A motor on an instrument's rear wall drives a 1.6 mm plastic push-pull cable by turning this rotor. Heights are from the wall's outside; angles are seen from behind, 0° to the right, anticlockwise.

- Shaft: 5 diameter, its 0.5 flat from height 6.5 to 21.5.
- Cable: leaves upward at 0°, 31.7 from the axis, height 12. Stroke 153, pull or push up to 13 N. Its far end comes down over an arch, so paying cable out (rotor anticlockwise) is down from home, and drawing it in (clockwise) is up: 151 below home and 2 above. Its end must be held and be replaceable by hand; keep its strain under 4%.
- Shroud round the rotor: bore 66, to height 14.5.
- Optical switch: at 90°, radius 28.5, gap 3.2, fork up to height 5.5. It must be dark from 2 mm of cable below home up to the stop.
- Stop: a screw head, 7 across and 4 high, at 75.5°, radius 28.5. It must be met 2 mm above home.

Indoors, dry. 800 a year.

The cable's line sets the rim: 65 across with a groove 2 wide and 1.6 deep, so the cable lies flush and the shroud, 0.5 away, keeps it in when it pushes. The stroke takes 153/31.7 = 4.8 rad, or 277°, less than a turn, so one groove is enough.

At home the cable leaves the groove at 75° and curls inward on a level arc of 22 radius. Its strain there is 0.8/22 = 3.6%. A thumbscrew and washer clamp the tail, so it can be changed by hand.

A vane on the back, 2 thick and 20° long, reaches down to height 1.5. It enters the switch's fork and also meets the stop's head, so one feature does both. The web starts at 6.5, which is 1 above the fork.

Acetal turns cleanly and is strong enough for 13 N x 31.7 mm = 0.41 N m. Bore, rim and groove are turned in one chucking, so they run true. A 20 mm hub carries an M3 set screw onto the flat.

The model, in FreeCAD:

```python
"""Z rotor."""

import math
import FreeCAD as App
import Part
from FreeCAD import Vector

OVERTRAVEL = 2
NEMA17 = dict(side=42.3, length=40, pitch=31, hole=3, pilot=22, boss=2, shaft=5, reach=24, front=8, rear=9, corner=4.5)  # NEMA 17
CABLE_D = 1.6
ROTOR_D = 65
ROTOR_LOW = 6.5
ROTOR_TOP = 14.5
HUB_D = 20
HUB_TOP = 21.5
GROOVE_H, GROOVE_W = 12, 2
CABLE_R = (ROTOR_D - CABLE_D) / 2
VANE_R, VANE_T, VANE_LOW, VANE_SWEEP, STOP_HEAD, STOP_ANGLE = 28.5, 2, 1.5, 20, 7, 75.5
VANE_ANGLE = STOP_ANGLE + math.degrees(math.asin(STOP_HEAD / 2 / VANE_R) + OVERTRAVEL / CABLE_R)
TAIL_R, TAIL_ANGLE, TAIL_SWEEP, RELIEF_SWEEP, RELIEF_W, RELIEF_CORNER = 22, 75, 125, (-4, 57), 8, 2
CLAMP_R, CLAMP_SWEEP, CLAMP_SEAT_D, CLAMP_PINCH = 17.5, 100, 12.4, 0.2
Y = Vector(0, 1, 0)
Z = Vector(0, 0, 1)


def polar(radius, angle):
    return Vector(radius * math.cos(math.radians(angle)), radius * math.sin(math.radians(angle)), 0)


def tail(sweep, radius=TAIL_R):
    """A point of the arc in which the cable's tail lies on the rotor, so many degrees from where it leaves the groove."""
    return polar(CABLE_R - TAIL_R, TAIL_ANGLE) + polar(radius, TAIL_ANGLE - sweep)


def sector(inner, outer, start, end, height, corner=0):
    """A part of a ring, between two angles."""
    wire = Part.Wire([
        Part.makeCircle(outer, Vector(), Z, start, end),
        Part.makeLine(polar(outer, end), polar(inner, end)),
        Part.makeCircle(inner, Vector(), Z, start, end),
        Part.makeLine(polar(inner, start), polar(outer, start)),
    ])
    part = Part.Face(wire).extrude(Z * height)
    if corner:
        part = part.makeFillet(corner, [e for e in part.Edges if e.BoundBox.ZLength > height / 2])
    return part


ROTOR_BORE, HUB_SCREW_H = NEMA17["shaft"] + 0.03, (ROTOR_TOP + HUB_TOP) / 2
TAIL_FLOOR, TAIL_WALL = GROOVE_H - GROOVE_W / 2, TAIL_R - CABLE_D / 2
CLAMP_AT, CLAMP_H = tail(CLAMP_SWEEP, CLAMP_R), TAIL_FLOOR + CABLE_D - CLAMP_PINCH
VANE = (VANE_R - VANE_T / 2, VANE_R + VANE_T / 2, VANE_ANGLE, VANE_ANGLE + VANE_SWEEP)
TAIL_RELIEF = (TAIL_WALL, TAIL_WALL + RELIEF_W, TAIL_ANGLE - RELIEF_SWEEP[1], TAIL_ANGLE - RELIEF_SWEEP[0])

r, root = ROTOR_D / 2, ROTOR_D / 2 - CABLE_D
chamfer = 0.4
section = [
    (ROTOR_BORE / 2, ROTOR_LOW),
    (r - chamfer, ROTOR_LOW),
    (r, ROTOR_LOW + chamfer),
    (r, GROOVE_H - GROOVE_W / 2),
    (root, GROOVE_H - GROOVE_W / 2),
    (root, GROOVE_H + GROOVE_W / 2),
    (r, GROOVE_H + GROOVE_W / 2),
    (r, ROTOR_TOP - chamfer),
    (r - chamfer, ROTOR_TOP),
    (HUB_D / 2, ROTOR_TOP),
    (HUB_D / 2, HUB_TOP - chamfer),
    (HUB_D / 2 - chamfer, HUB_TOP),
    (ROTOR_BORE / 2, HUB_TOP),
    (ROTOR_BORE / 2, ROTOR_LOW),
]
rotor = Part.Face(Part.makePolygon([Vector(x, 0, z) for x, z in section])).revolve(Vector(), Z, 360)
vane = sector(*VANE, ROTOR_LOW - VANE_LOW).translated(Z * VANE_LOW)
rotor = rotor.fuse(vane).removeSplitter()

# the way of the cable's tail
depth = ROTOR_TOP - TAIL_FLOOR
tail_centre = tail(0, 0) + Z * TAIL_FLOOR
relief = sector(*TAIL_RELIEF, depth, RELIEF_CORNER).translated(tail_centre)
groove = sector(TAIL_WALL, TAIL_WALL + GROOVE_W, TAIL_ANGLE - TAIL_SWEEP, TAIL_ANGLE - RELIEF_SWEEP[1] / 2, depth).translated(tail_centre)
groove_end = Part.makeCylinder(GROOVE_W / 2, depth, tail(TAIL_SWEEP, TAIL_WALL + GROOVE_W / 2) + Z * TAIL_FLOOR)
rotor = rotor.cut(relief.multiFuse([groove, groove_end]).removeSplitter())

rotor = rotor.cut(Part.makeCylinder(CLAMP_SEAT_D / 2, ROTOR_TOP - CLAMP_H, CLAMP_AT + Z * CLAMP_H))  # the clamp's washer

# Tapped holes: M3 into the hub's bore, M4 under the clamp
rotor = rotor.cut(Part.makeCylinder(3 / 2, HUB_D / 2, Vector(0, 1, HUB_SCREW_H), Y))
rotor = rotor.cut(Part.makeCylinder(4 / 2, CLAMP_H - ROTOR_LOW, CLAMP_AT + Z * ROTOR_LOW))

result = rotor.removeSplitter()
Part.show(result)
```
